Inside a turntable's pedestal, a slip ring is kept from turning by a flat stay, 50 mm wide, that reaches out through an opening in the drum and needs a fixed seat outside it. Measured from the pedestal's axis, the drum's outside is at 250 mm; two radial ribs, 12.7 mm thick and 30 degrees apart, flank the opening and end at 325 mm; the stay lies level, 147 mm above the floor, with M8 screws at 275 and 305 mm that are put in from above with one hand. Allow 100 N sideways at 50 mm from the axis, keep within 340 mm radius, and plan for 60 a year.

The seat has to bridge two ribs that spread apart, so its outline is a trapezoid. It runs from 260 to 320 mm from the axis and widens from 126 to 158 mm. Each sloping side lies flat against a rib and gets a weld nearly 60 mm long. The inner edge stays 10 mm off the drum, which leaves the opening's rim free.

The sideways force acts 240 mm from the middle of the screws: 100 N x 0.24 m = 24 N m. Over their 30 mm spacing that is 800 N each. The force itself adds 50 N at the inner screw, which thus takes 850 N, little for M8.

Thread depth therefore sets the thickness. Plate of 9.5 mm gives about 1.2 diameters of M8 thread without a nut. The outline is laser cut from S235, and the two holes are drilled and tapped before welding.

The model, in CadQuery:

```python
"""Stay ledge. x runs outward from the pedestal's axis; z = 0 is the ledge's underside, 137 mm above the floor."""

import math
import cadquery as cq

T10 = 9.53
T13 = 12.7
PEDESTAL_RIBS = 12
BAY = 360 / PEDESTAL_RIBS
STAY_SCREW_XS = (275, 305)
STAY_LEDGE_XS = (260, 320)
STAY_SCREWS = [(x, 0) for x in STAY_SCREW_XS]


def bay_width(x):
    """The room between two pedestal ribs, at that distance from the axis."""
    half = math.radians(BAY / 2)
    return 2 * x * math.tan(half) - T13 / math.cos(half)


near, far = STAY_LEDGE_XS
result = (
    cq.Workplane("XY")
    .polyline([(near, -bay_width(near) / 2), (far, -bay_width(far) / 2), (far, bay_width(far) / 2), (near, bay_width(near) / 2)])
    .close()
    .extrude(T10)
    .faces(">Z")
    .workplane(origin=(0, 0, T10))
    .pushPoints(STAY_SCREWS)
    .hole(8)  # M8
)
```
